Across the bridge of a dispensing robot runs a beam that guides and drives the head's carriage over 500 mm. Take u from mid-length, v up from mid-height, w forward from the back. Columns stand 650 mm apart, with M4 holes at v = ±45, w = 10 and 40, and 4 mm pin holes at v = ±45, w = 18. Two 12 mm rails, 595 long, lie at v = ±24 on w = 32. The carriage body, 80 high, runs in front of them, and its wider part starts at w = 51. A 57 mm motor sits behind at u = 290: pilot 38.1, M4 screws 47.14 square, pulley 23 across. The belt runs between the rails to a 20 mm wide idler fork at the left end. M3 screws also hold a stop block at each end (u = ±316, v = 20.5 and 35.5) and a home sensor (u = -320.5 and -305.5, v = -31), whose lead needs a 6 mm hole at u = -314, v = -21.5. Six M4 pillars for a duct stand behind at u = -285, -30 and 230, v = ±38. The carriage weighs 101 N and hangs well forward, so it also twists the beam. 300 a year.

The beam needs the same section from end to end, so it is a 650 mm length of extruded 6063-T6, 100 high and 50 deep. An open channel 30 mm wide takes belt, pulley and fork. On each side of it a closed box carries a rail and resists twist. Lips 6 mm thick run forward to w = 50, 4 mm clear of the carriage body and 1 mm behind its wider part.

The top and bottom walls, each 6 x 50 with its lip, alone give 2 x 300 x 47² = 1.33 million mm⁴. With 101 N in mid-span the beam sinks 0.006 mm. Twist counts for more. The two boxes together have a torsion constant of about 229,000 mm⁴. Even if all 101 N hung at the nozzle, 185 mm in front of the beam's back, they would turn 101 x 185 x 325 / (2 x 26,000 x 229,000) = 0.0005 rad in mid-span, which lowers the nozzle by 0.09 mm.

Screw ports in the corners take the columns' M4 screws, and extra metal beside them holds the pressed dowels. Both rail seats are milled 1 mm deep in one set-up, each with an edge that the rail is pushed against, so the rails come out parallel without measuring. The motor's pilot and threads are cut in the 6 mm floor.

The part in CadQuery (millimetres):

```python
"""X beam, drawn lying on its back: x, y and z are the brief's u, v and w."""

import cadquery as cq

PORT_D, PORT_DEPTH = 3.3, 12  # screw ports of the profiles, tapped M4
DOWEL_D = 4
DOWEL_DEPTH = 6
DOWEL_PRESS = DOWEL_D - 0.02
BASE_W = 650
DUCT_PILLAR_U = (-285, -30, 230)
PILLAR_V = 38
PROFILE_W, PROFILE_H, PROFILE_WALL = 100, 50, 6
CHANNEL, CHANNEL_WALL, SHELF_W = 15, 3, 33
PORT_V, PORT_W, PORT_BOSS = 45, (10, 40), 7.6
PROFILE_PORTS = [(v, w) for v in (-PORT_V, PORT_V) for w in PORT_W]
BEAM_DOWEL_W = 18
PROFILE_GROOVES = ((17, 1, 0.6), (30, 6, 1.5))  # place, width, depth
RAIL_V, SEAT_DEPTH = 24, 1
MOTOR_PITCH = 47.14
MOTOR_PILOT = 38.1
PULLEY_WAY = 26
FORK_HEEL = 10
FORK_SCREW_V = 6
JACK_GAP = 2
RAIL_W, RAIL_PITCH = 12, 25  # MGN12H
STOP_T = 12
STOP_SCREW_V = 7.5
BUFFER_L = 10
SENSOR_OUT = 13
SENSOR_PITCH = 15
WIRE_D = 6

TRAVEL, CARRIAGE = 500, 100
RAIL_L = 595
MOTOR_U = 290
STOP_V, SENSOR_V = 28, -31
WIRE = (-314, -21.5)

START, END = -BASE_W / 2, BASE_W / 2
REACH = (TRAVEL + CARRIAGE) / 2
STOPS = [end * (REACH + BUFFER_L + STOP_T / 2) for end in (-1, 1)]
SENSOR = -(REACH + SENSOR_OUT)
FORK = START + JACK_GAP


def both_sides(half):
    """An outline from its right half, drawn from the bottom up."""
    return [*half, *((-x, y) for x, y in reversed(half))]


def section():
    """The plane of the profile's section, at the start of the beam."""
    return cq.Workplane("YZ", origin=(START, 0, 0))


def drills(plane, origin, points, d, depth):
    return cq.Workplane(plane, origin=origin).pushPoints(points).circle(d / 2).extrude(depth)


def rail_holes():
    """Holes along a rail; a 12 mm rail is screwed at every second one."""
    count = int(RAIL_L // RAIL_PITCH) + 1
    holes = [(k - (count - 1) / 2) * RAIL_PITCH for k in range(count)]
    return holes if count % 2 else [u for u in holes if int(abs(u) // RAIL_PITCH) % 2]


rail_screws = [(u, v) for v in (-RAIL_V, RAIL_V) for u in rail_holes()]
stop_screws = [(u, STOP_V + k * STOP_SCREW_V) for u in STOPS for k in (-1, 1)]
sensor_screws = [(SENSOR + k * SENSOR_PITCH / 2, SENSOR_V) for k in (-1, 1)]
fork_screws = [(FORK + FORK_HEEL / 2, k * FORK_SCREW_V) for k in (-1, 1)]
motor_screws = [(MOTOR_U + i * MOTOR_PITCH / 2, k * MOTOR_PITCH / 2) for i in (-1, 1) for k in (-1, 1)]
pillar_places = [(u, k * PILLAR_V) for u in DUCT_PILLAR_U for k in (-1, 1)]

# A length of the module profile
half, inner = PROFILE_W / 2, PROFILE_W / 2 - PROFILE_WALL
outline = both_sides([(half, 0), (half, PROFILE_H), (inner, PROFILE_H), (inner, SHELF_W), (CHANNEL, SHELF_W), (CHANNEL, PROFILE_WALL)])
beam = section().polyline(outline).close().extrude(BASE_W).edges("|X and (<Y or >Y)").fillet(1)

chamber_v = (CHANNEL + CHANNEL_WALL + inner) / 2
beam = beam.cut(
    section()
    .pushPoints([(-chamber_v, SHELF_W / 2), (chamber_v, SHELF_W / 2)])
    .rect(inner - CHANNEL - CHANNEL_WALL, SHELF_W - 2 * PROFILE_WALL)
    .extrude(BASE_W)
)

boss_w = (PORT_W[0] + BEAM_DOWEL_W) / 2
beam = beam.union(  # metal for the dowels
    section()
    .pushPoints([(-PORT_V, boss_w), (PORT_V, boss_w)])
    .slot2D(BEAM_DOWEL_W - PORT_W[0] + PORT_BOSS, PORT_BOSS, 90)
    .extrude(BASE_W)
)
beam = beam.union(
    section().pushPoints([(-PORT_V, PORT_W[1]), (PORT_V, PORT_W[1])]).circle(PORT_BOSS / 2).extrude(BASE_W)
)
beam = beam.cut(section().pushPoints(PROFILE_PORTS).circle(PORT_D / 2).extrude(BASE_W))

for w, wide, deep in PROFILE_GROOVES:
    beam = beam.cut(section().pushPoints([(-half, w), (half, w)]).rect(2 * deep, wide).extrude(BASE_W))

# Screw ports and dowels in both ends
for u, inward in ((START, 1), (END, -1)):
    beam = beam.cut(drills("YZ", (u, 0, 0), PROFILE_PORTS, 4, inward * PORT_DEPTH))
    dowels = [(v, BEAM_DOWEL_W) for v in (-PORT_V, PORT_V)]
    beam = beam.cut(drills("YZ", (u, 0, 0), dowels, DOWEL_PRESS, inward * DOWEL_DEPTH))

# Rail seats, each with a reference edge, and the threads for rails, stop blocks and sensor
beam = beam.cut(
    cq.Workplane("XY", origin=(0, 0, SHELF_W - SEAT_DEPTH))
    .pushPoints([(0, v + 0.25) for v in (-RAIL_V, RAIL_V)])
    .rect(RAIL_L + 8, RAIL_W + 0.5)
    .extrude(SEAT_DEPTH)
    .edges("|Z")
    .fillet(3.5)
)
shelf = (0, 0, SHELF_W)
beam = beam.cut(drills("XY", shelf, rail_screws + stop_screws + sensor_screws, 3, -PROFILE_WALL))
beam = beam.cut(drills("XY", shelf, [WIRE], WIRE_D, -SHELF_W))

# Pilot, way for the pulley and four threads for a NEMA 23 motor
floor = (0, 0, 0)
beam = beam.cut(drills("XY", floor, [(MOTOR_U, 0)], MOTOR_PILOT + 0.1, 2))
beam = beam.cut(drills("XY", floor, [(MOTOR_U, 0)], PULLEY_WAY, PROFILE_WALL))
beam = beam.cut(drills("XY", floor, motor_screws, 4, PROFILE_WALL))

# Fork and duct pillars
beam = beam.cut(drills("XY", floor, fork_screws, 3, PROFILE_WALL))
beam = beam.cut(drills("XY", floor, pillar_places, 4, PROFILE_WALL))

result = beam
```
